A rider swings out a motorcycle's side stand by pushing this piece with a boot. It stands on a slotted steel strip and can be moved along it.

- Strip: 4.5 mm thick, with a 14 mm wide slot.
- In front of the strip: a washer, 14 × 20 × 1.5 mm.
- Behind it: a washer with an 8.4 mm bore, 4 mm thick, a 2 mm conical washer and an M8 thin nut, 4 mm high, tightened to 5 N m.
- The piece must be held with a spanner while the nut is turned.
- It must stay square in the slot when loose, and not stop the washers from clamping.
- Boot: at least 30 mm to catch on; a 200 N kick, even at the end, must not bend it.
- Mud, rain, salt. Yearly need: 30,000.

Every section is round or hexagonal on one axis, so the whole piece can be cold headed from C10C, with its M8 thread rolled and a zinc coat.

The piece stands 38 mm above its washer and gives the boot 31 mm of 9 mm bar with a rounded tip. A 200 N kick at the end acts 31 mm from the hexagon: 6.2 N m, or 87 MPa. The hexagon is 12 mm across flats and stands on a 17 mm flange that bears on the front washer.

Below the flange a 13.5 mm spigot guides the piece in the slot. It is 5 mm long, while washer and strip together are 6 mm, so it ends 1 mm short of the rear washer and the clamping force goes into the strip. The stud is 12.5 mm long: it spans that 1 mm, the two rear washers and the nut, and shows 1.5 mm beyond.

CAD program (OpenSCAD, mm):

```openscad
// Peg.

$fn = 96;

PEG_D = 9;
PEG_L = 38;
PEG_TIP_R = 1.5;
PEG_AF = 12;
PEG_HEX_H = 5.5;
PEG_FLANGE_D = 17;
PEG_FLANGE_H = 1.5;
HEX_CHAMFER = 30;
SPIGOT_D = 13.5;  // bears on the slot's sides, and ends 1 short of the rear washer
SPIGOT_L = 5;
STUD_D = 8;  // M8, rolled
STUD_L = 12.5;
STUD_NECK_D = 7.2;
STUD_NECK_L = 2;

// A hexagon standing on z = 0, its upper corners chamfered.
module hexagon(across_flats, height) {
    across_corners = across_flats / cos(30);
    r = across_flats / 2;
    intersection() {
        cylinder(h = height, d = across_corners, $fn = 6);
        cylinder(h = height, r1 = r + height / tan(HEX_CHAMFER), r2 = r);
    }
}

// Everything round, from the stud's end up to the peg's rounded tip.
module turned() {
    neck_z = -SPIGOT_L - STUD_NECK_L;
    rotate_extrude()
        polygon(concat(
            [
                [0, -SPIGOT_L - STUD_L],
                [STUD_D / 2, -SPIGOT_L - STUD_L],
                [STUD_D / 2, neck_z],
                [STUD_NECK_D / 2, neck_z],
                [STUD_NECK_D / 2, -SPIGOT_L],
                [SPIGOT_D / 2, -SPIGOT_L],
                [SPIGOT_D / 2, 0],
                [PEG_FLANGE_D / 2, 0],
                [PEG_FLANGE_D / 2, PEG_FLANGE_H],
                [PEG_D / 2, PEG_FLANGE_H]
            ],
            [
                for (i = [0 : 24])
                    let (a = i * 90 / 24)
                    [PEG_D / 2 - PEG_TIP_R + PEG_TIP_R * cos(a),
                     PEG_L - PEG_TIP_R + PEG_TIP_R * sin(a)]
            ],
            [[0, PEG_L]]
        ));
}

module peg() {
    union() {
        turned();
        hexagon(PEG_AF, PEG_FLANGE_H + PEG_HEX_H);
    }
}

peg();
```
